A feed screw inside a cast-iron box is oiled by hand, weekly, with a pump can. We need the small fitting that holds the oiler in the box's front wall and passes the oil to a pipe.

All depths are from the box's front face. The wall has a reamed 12 mm hole. On the inside a flat seat, 16 mm across, surrounds the hole at a depth of 7.5 mm. The bought ball oiler is 8 mm across and 9 mm long, with a 10 mm head that should lie on the front. The pipe is copper, 4 mm outside and 2.4 mm bore; it rises at right angles to the hole's axis, 14 mm deep. The joints must keep oil in under the can's pressure.

The feed nut passes behind at a depth of 22 mm, so stay short of 21. Oiler, fitting and pipe go in together from inside the box. Production is 60 a year.

The wall alone is too thin to hold a 9 mm oiler and a side pipe behind it, so this socket adds the depth. It is turned from brass C360 rod, which cuts cleanly and takes solder.

The front 7.5 mm is a spigot 12.04 mm across, a press fit in the 12 mm hole. Behind it the body grows to 14 mm, and this shoulder meets the seat inside the box. That sets the depth, with the socket's front flush with the wall.

A reamed 8 mm bore takes the oiler and leaves a 2 mm wall. From there a 3 mm way leads on to a 4.1 mm side hole, 14 mm deep in the box, where the pipe is soldered with 0.05 mm of gap all round. The side hole's point just breaks into the way.

The body ends 19 mm behind the front face, 3 mm short of the passing nut, and its end stays closed so that all the oil goes up the pipe.

The model, in OpenSCAD:

```openscad
// Oiler socket. Pressed into the feed box from inside, with the feed pipe soldered into its side.

$fn = 96;
eps = 0.01;

REAMING = 0.2;  // left in a hole for the reamer
FRONT = -130;
OILER_D = 8;
OILER_LENGTH = 9;
FEED_BOX_DEPTH = 40;
FEED_FACE = FRONT - FEED_BOX_DEPTH;
SOCKET_SPIGOT = [12, 7.5];  // diameter, length
SOCKET_BODY = [14, 19];     // diameter, overall length
SOCKET_WAY = [3, 16];       // diameter, depth
FEED_PIPE_D = 4;
FEED_PIPE_Y = FEED_FACE + 14;
SOCKET_PRESS = 0.04;
FEED_PIPE_SEAT = 5;
edge = 0.3;  // breaks the outer corners

module rearward(centre, y)
    translate([centre[0], y, centre[1]]) rotate([-90, 0, 0]) children();

// Blind hole that ends in the drill's point.
module drill(diameter, depth) {
    r = diameter / 2;
    rotate_extrude()
        polygon([[0, eps], [0, -depth - 0.6 * r], [r, -depth], [r, eps]]);
}

module bore(diameter, depth)
    translate([0, 0, -depth]) cylinder(d = diameter, h = depth + eps);

module ream(diameter, depth) {
    drill(diameter - REAMING, depth + 1);
    bore(diameter, depth);
}

module blank() {
    spigot = (SOCKET_SPIGOT[0] + SOCKET_PRESS) / 2;
    seat = SOCKET_SPIGOT[1];
    body = SOCKET_BODY[0] / 2;
    length = SOCKET_BODY[1];
    rotate_extrude()
        polygon([
            [0, -length],
            [body - edge, -length], [body, -length + edge],
            [body, -seat - edge], [body - edge, -seat],
            [spigot, -seat],
            [spigot, -edge], [spigot - edge, 0],
            [0, 0]
        ]);
}

difference() {
    blank();
    ream(OILER_D, OILER_LENGTH);
    drill(SOCKET_WAY[0], SOCKET_WAY[1]);
    rearward([0, FEED_FACE - FEED_PIPE_Y], SOCKET_BODY[0] / 2)
        drill(FEED_PIPE_D + 0.1, FEED_PIPE_SEAT);
}
```
